An encoder housing is bolted to the machined rear face of a motor, and coolant must not creep in between (IP65). Both faces are flat and milled or turned.

From the motor axis: a round register of 55.9 mm diameter stands out of the motor's face and centres the housing, so your part has to go over it. Four M4 screws, with their heads inside the sealed space, lie on a 70 mm circle at 60°, 120°, 240° and 300° from horizontal. The housing's foot covers everything out to radius 44.2. The joint should close to 0.8 mm. It runs warm, with oil about. 5,000 a year.

Two flat machined faces suit a flat gasket, so I don't need a groove. From 1 mm to 0.8 mm is a squeeze of a fifth. Solid NBR stands oil and warmth but won't close that far here. Rubber keeps its volume, and a band 14.75 mm wide and 1 mm thick, gripped by both faces, can hardly bulge: a fifth takes at least 15 MPa, which on 3,240 mm² is about 49 kN. Four M4 screws at about 4 kN each give 16 kN, or 5 MPa.

So the sheet must be 1 mm nitrile-bonded cork, not solid NBR. It stands oil and warmth too, and the cork's cells let it shrink in volume. A grade that gives by a fifth at about 3 MPa needs 9.7 kN, or 2.4 kN a screw.

The centre hole is 56.5 mm, 0.3 mm clear of the register all round, so the cork isn't trapped on it. The outside is 86 mm, about 1 mm inside the housing's foot, so no edge shows.

The screw holes are 4.5 mm. They leave 5.7 mm of cork outside and 4.5 mm inside, and because the heads are in the dry space, the outer band is what keeps water out.

There is no metal stop, so the screws' torque sets the squeeze and has to be controlled. It is die-cut from sheet.

The part in CadQuery (millimetres):

```python
"""Encoder housing gasket M."""

import math
import cadquery as cq

GASKET_FREE = 1  # flat gaskets as cut
CLEARANCE = {4: 4.5}

# encoder housing
drum_d = 90
drum_pilot, drum_circle = 56, 70


def on_circle(d, angles):
    return [(d / 2 * math.cos(math.radians(a)), d / 2 * math.sin(math.radians(a))) for a in angles]


drum_places = on_circle(drum_circle, (60, 120, 240, 300))

result = (
    cq.Workplane("XY")
    .circle((drum_d - 4) / 2)
    .circle((drum_pilot + 0.5) / 2)
    .pushPoints(drum_places)
    .circle(CLEARANCE[4] / 2)
    .extrude(GASKET_FREE)
)
```
